Third-stage double gear for a small 48:1 gearbox. It turns freely on a fixed 2 mm steel pin, at about 300 rpm, in grease. Heights are from the top face of the gear below it on the same pin.

- Driven by a 12-tooth pinion, module 0.5, profile shift +0.3, on an axis 12 mm away, from -0.2 to 3.8 mm. The ratio is 3:1.
- Drives a 29-tooth gear, module 0.5, unshifted, on that same 12 mm axis, from 4.0 to 6.3 mm.
- The housing's floor is at 6.7 mm, and its nearest boss is 9.7 mm from the pin's axis.
- The motor's pinion lies on its side, 5.3 to 10.3 mm from the pin's axis, and its top is at 1.1 mm.

At stall the 29-tooth gear delivers 0.078 N·m. The gear below turns at a different speed, so only a small face should touch it. We need 40,000 a year.

Both meshes share the 12 mm centre distance, which sets the teeth: 36 with the 12-tooth pinion, and 19 with the 29-tooth gear. The 36-tooth wheel is shifted by -0.3 to suit its pinion.

I mould both in one piece of acetal, which runs well on steel. The wheel is 2 mm thick, from 1.5 to 3.5 mm, inside the 12-tooth pinion's height, 0.4 mm above the motor's pinion and 0.5 mm below the output gear. Its 9.4 mm tip radius clears the housing boss by 0.3 mm.

At stall the 19 teeth carry 0.078/0.00725 = 10.8 N. On 2.3 mm of face, with a form factor near 0.31, that is about 30 MPa at the root, acceptable for short stalls.

A 4.4 mm hub stands out at both ends and takes the thrust on a small radius, with 0.1 mm of float at each end. The bore is 2.1 mm. The gate lies in a well 0.4 mm deep in the small gear's end, so its stub touches nothing.

The part in FreeCAD (millimetres):

```python
"""Pin gear. The top face of the gear below, from which the brief counts its heights, is at z = 1.5."""

import FreeCAD as App
import Part
from FreeCAD import Vector
from math import acos, cos, degrees, pi, radians, sin, tan

SIDES = (1, -1)
lead_in = 0.3
gear_play = 0.1
case_w = 18.8
case_wall = 1.2
case_floor_z = case_w / 2 - case_wall
module, pressure_angle, backlash, pinion_shift, root_fillet = 0.5, 20, 0.1, 0.3, 0.15
large_teeth = 36
last_teeth = 19
pin_d = 2
gear_hub_d = 4.4
end_float = 0.1
crown_top_z = 1.5
large_tip_r = 9.4  # the large wheel's teeth are a little longer than standard
gate_well_d, gate_well_depth = 1.6, 0.4  # the gate's stub lies sunk in a well, away from the thrust faces
pin_gear_gate_r = 3.15
pin_gear_z, pin_gear_t = 3, 2
output_z, output_t = 5.5, 2.3
gear_top_z = case_floor_z - end_float


def polar(radius, angle):
    return Vector(radius * cos(radians(angle)), radius * sin(radians(angle)), 0)


def tangent_arc(start, end, tangent):
    """An arc that leaves its start along the unit vector tangent."""
    chord = end - start
    along = chord * (1 / chord.Length)
    middle = start + (tangent + along) * (chord.Length / (2 * (1 + tangent.dot(along))))
    return Part.Arc(start, middle, end).toShape()


def bore(diameter, bottom, top):
    """A through bore with a lead-in at each end."""
    r = diameter / 2
    lower = Part.makeCone(r + lead_in, r, lead_in, Vector(0, 0, bottom))
    middle = Part.makeCylinder(r, top - bottom - 2 * lead_in, Vector(0, 0, bottom + lead_in))
    upper = Part.makeCone(r, r + lead_in, lead_in, Vector(0, 0, top - lead_in))
    return lower.multiFuse([middle, upper])


def involute(angle):
    return tan(angle) - angle


def tooth_half_angle(teeth, shift, radius):
    pitch_r, alpha = module * teeth / 2, radians(pressure_angle)
    thickness = module * (pi / 2 + 2 * shift * tan(alpha)) - backlash / 2
    return degrees(thickness / (2 * pitch_r) + involute(alpha) - involute(acos(min(1, pitch_r * cos(alpha) / radius))))


def spur(teeth, z, shift=0.0, tip_r=None):
    """A spur gear's outline at height z. The first tooth points along x."""
    pitch_r, step = module * teeth / 2, 360 / teeth
    root_r, tip_r = pitch_r - (1.25 - shift) * module, tip_r or pitch_r + (1 + shift) * module
    base_r = pitch_r * cos(radians(pressure_angle))
    flank = [(r, tooth_half_angle(teeth, shift, r)) for r in (base_r, (base_r + tip_r) / 2, tip_r)]
    base_angle, tip_angle = flank[0][1], flank[2][1]
    root_angle = base_angle + degrees(root_fillet / root_r)
    tooth = []
    for side in SIDES:
        tooth.append(Part.Arc(*[polar(r, side * a) for r, a in flank]).toShape())
        foot = polar(root_r + root_fillet, side * base_angle)
        tooth.append(Part.LineSegment(polar(base_r, side * base_angle), foot).toShape())
        tooth.append(tangent_arc(foot, polar(root_r, side * root_angle), polar(-1, side * base_angle)))
    tooth.append(Part.Arc(polar(tip_r, -tip_angle), polar(tip_r, 0), polar(tip_r, tip_angle)).toShape())
    tooth.append(Part.Arc(polar(root_r, root_angle), polar(root_r, step / 2), polar(root_r, step - root_angle)).toShape())
    edges = [edge.rotated(Vector(0, 0, 0), Vector(0, 0, 1), k * step) for k in range(teeth) for edge in tooth]
    outline = Part.Face(Part.Wire(Part.sortEdges(edges)[0]))
    return outline.translated(Vector(0, 0, z))


def gate_well(radius, face_z, facing):
    """A well in a gear's face that looks up (1) or down (-1)."""
    r = gate_well_d / 2
    floor_r = r - gate_well_depth * tan(radians(20))
    return Part.makeCone(r, floor_r, gate_well_depth, Vector(radius, 0, face_z), Vector(0, 0, -facing))


foot_z, face_z, hub_r = crown_top_z + end_float, pin_gear_z + pin_gear_t, gear_hub_d / 2
gear = spur(large_teeth, pin_gear_z, -pinion_shift, tip_r=large_tip_r).extrude(Vector(0, 0, pin_gear_t))
gear = gear.fuse(spur(last_teeth, face_z).extrude(Vector(0, 0, output_z + output_t - face_z)))
gear = gear.fuse(Part.makeCylinder(hub_r, gear_top_z - foot_z, Vector(0, 0, foot_z))).removeSplitter()
gear = gear.cut(bore(pin_d + gear_play, foot_z, gear_top_z))
gear = gear.cut(gate_well(pin_gear_gate_r, output_z + output_t, 1))

result = gear.removeSplitter()
Part.show(result)
```
